Inside a blind rivet tool, this sliding part draws two gripping jaws rearward with 5.5 kN, 50,000 tools a year. It runs in a 14 mm bore and, measured from the bore's floor with the tool shut, has its mouth at 6.6 mm; from 24 mm on the bore opens into a pocket at least 18.3 mm wide, with its roof at least 7.5 mm above the axis; a fork with walls 2.5 mm thick and 12 mm apart inside spans 32 to 49 mm on the axis, pulls with its 12 mm radius rear face and pushes the part forward to the floor, swinging 34 degrees on a neck that rises from its pivot, 36 mm from the floor and 11 mm below the axis; and a 4 mm dowel under the tail has its top 7 mm below the axis. The jaws have backs tapered 10 degrees a side, from 2.3 to 3.4 mm radius, and move out 1.1 mm each; behind them follow a 9 mm pusher, a spring and an M10 x 0.75 hollow screw reaching 6.5 mm in, whose front end must be 44 mm behind the mouth.

The jaws wedge in a 20 degree cone that opens from 5.6 mm at the mouth to a 9.25 mm bore, which also guides the pusher. Outside, a 13.8 mm barrel slides with 0.2 mm of play, so nothing needs grinding. The steel is 42CrMo4, turned, milled and hardened.

Two notches, 17.3 mm long, take the fork. Their flats are 11 mm apart, which leaves 0.88 mm of wall over the bore. The net section of 66 mm² sees 83 MPa on average. The shoulder roots concentrate this, so they get a 0.5 mm radius. These radii end where the fork's walls begin and keep it central.

Behind the notches the head is 17.5 mm wide, so that its shoulders cover the fork's whole thickness. Its flats are 13.9 mm apart, and the lower one rests on the dowel. Overall length is 50.5 mm, which puts the screw's end at 44 mm.

CAD program (CadQuery, mm):

```python
"""Jaw case.

z runs to the rear from the part's mouth, which lies 6.6 mm behind the bore's floor with the tool shut; +x points down.
BORE_FLOOR and FORK are measured from the fork's pivot, to the rear and up.
"""

import cadquery as cq
import math


def slope(angle):
    return math.tan(math.radians(angle))


SWING = 34
EDGE = 0.5
BORE_FLOOR = -36
SHEET = 2.5
LEVER_W = 17
FORK = cq.Vector(1, 11.5)
FORK_R = 12
FORK_NOSE_R = 5
STROKE = FORK.x - (FORK.x * math.cos(math.radians(SWING)) - FORK.y * math.sin(math.radians(SWING)))
CASE_D, CASE_L, CASE_BORE, CASE_MOUTH, MOUTH_L, CONE, CASE_LEAD = 13.8, 50.5, 9.25, 5.6, 0.5, 10, 1.5
CASE_FRONT = BORE_FLOOR + STROKE
CASE_HEAD_D, CASE_FLATS = 17.5, 13.9  # the head's shoulders take the whole thickness of the fork, and its lower flat lies on the dowel
NOTCH_AT, NOTCH_L = FORK.x + (FORK_R - FORK_NOSE_R) / 2 - CASE_FRONT, FORK_R + FORK_NOSE_R + 0.3
NOTCH_R, NOTCH_LAND, NOTCH_FLARE = 0.5, 2, 55
NOTCH_FLATS = LEVER_W - 2 * SHEET - 2 * NOTCH_R  # the radii at the shoulders' roots end where the fork's walls begin, and keep it in the middle
SCREW_D = 10
CASE_THREAD_L = 7.5
CASE_SINK = 11.2


def turned(*profile):
    """A round piece from its (r, z) profile."""
    return cq.Workplane("XZ").polyline(profile).close().revolve(360, (0, 0, 0), (0, 1, 0))


def case_outside():
    """(r, z) along the barrel and the head."""
    r, head = CASE_D / 2, CASE_HEAD_D / 2
    return [(r - CASE_LEAD, 0), (r, CASE_LEAD), (r, NOTCH_AT), (head, NOTCH_AT + head - r), (head, CASE_L - EDGE), (head - EDGE, CASE_L)]


def case_notches():
    """The two notches, which flare below the fork's faces to clear its neck."""
    r = CASE_HEAD_D / 2
    half = [(-r, NOTCH_L / 2), (NOTCH_LAND, NOTCH_L / 2), (r, NOTCH_L / 2 + (r - NOTCH_LAND) * slope(NOTCH_FLARE))]
    return (
        cq.Workplane("XZ", origin=(0, -NOTCH_FLATS / 2, NOTCH_AT))
        .polyline([(x, -z) for x, z in half] + half[::-1])
        .close()
        .extrude(r)
        .faces(">Y")
        .edges()
        .fillet(NOTCH_R)
        .mirror("XZ", union=True)
    )


bore, mouth, thread_end = CASE_BORE / 2, CASE_MOUTH / 2, CASE_L - CASE_THREAD_L
sleeve = turned((mouth, 0), *case_outside(), (CASE_SINK / 2, CASE_L), (SCREW_D / 2, CASE_L - (CASE_SINK - SCREW_D) / 2), (SCREW_D / 2, thread_end),
                (bore, thread_end), (bore, MOUTH_L + (bore - mouth) / slope(CONE)), (mouth, MOUTH_L))
notches = case_notches()
flats = cq.Workplane("XY").box(CASE_FLATS, 2 * CASE_HEAD_D, CASE_L, centered=(True, True, False))
case = sleeve.intersect(flats).cut(notches)

result = case
```
